A server heatsink needs a face that meets the processor, takes in its heat and receives the clamping load. All neighbours share one centre.

1. Below: the processor's lid, 70 x 52 mm, with a film of grease. It gives off 205 W.
2. Above, in the middle: the flat pan of a heat spreader, 71 x 57 mm, soldered on.
3. Above, around the pan: a steel frame with an opening of 71.4 x 57.4 mm. It must press on this part at both ends of the long direction, with 665 N at each, and not on the pan.
4. The face towards the lid must be flat within 0.1 mm after soldering.
5. Every millimetre of thickness adds mass and height.
6. 20,000 a year.

Heat and solder both point to copper, and a flat blank from half-hard strip is the cheapest form of it.

At 77 mm long the plate reaches 2.8 mm under each end of the frame. It is 57 mm wide, like the pan, since the frame presses only at the ends.

Thickness is settled by bending where the ends overhang the lid. If the frame bears at the very edge, the lever is 3.5 mm: 665 x 3.5 / (57 x 1.2² / 6) = 170 MPa, which half-hard copper bears. Across the lid the soldered pan must keep it from bowing, which is to be tested. At 1.2 mm the heat costs only about 0.2 K on its way through.

The corners are rounded to 3 mm for blanking, and tumbling takes off the burr. The plate is soldered lying on a ground face to keep it flat. That flatness still has to be measured.

CAD program (CadQuery, mm):

```python
"""Contact plate."""

import cadquery as cq

PAN_W = 57
CONTACT_L, CONTACT_R, CONTACT_T = 77, 3, 1.2  # as wide as the pan

plate = (
    cq.Workplane("XY")
    .rect(CONTACT_L, PAN_W)
    .extrude(CONTACT_T)
    .edges("|Z")
    .fillet(CONTACT_R)
)

result = plate
```
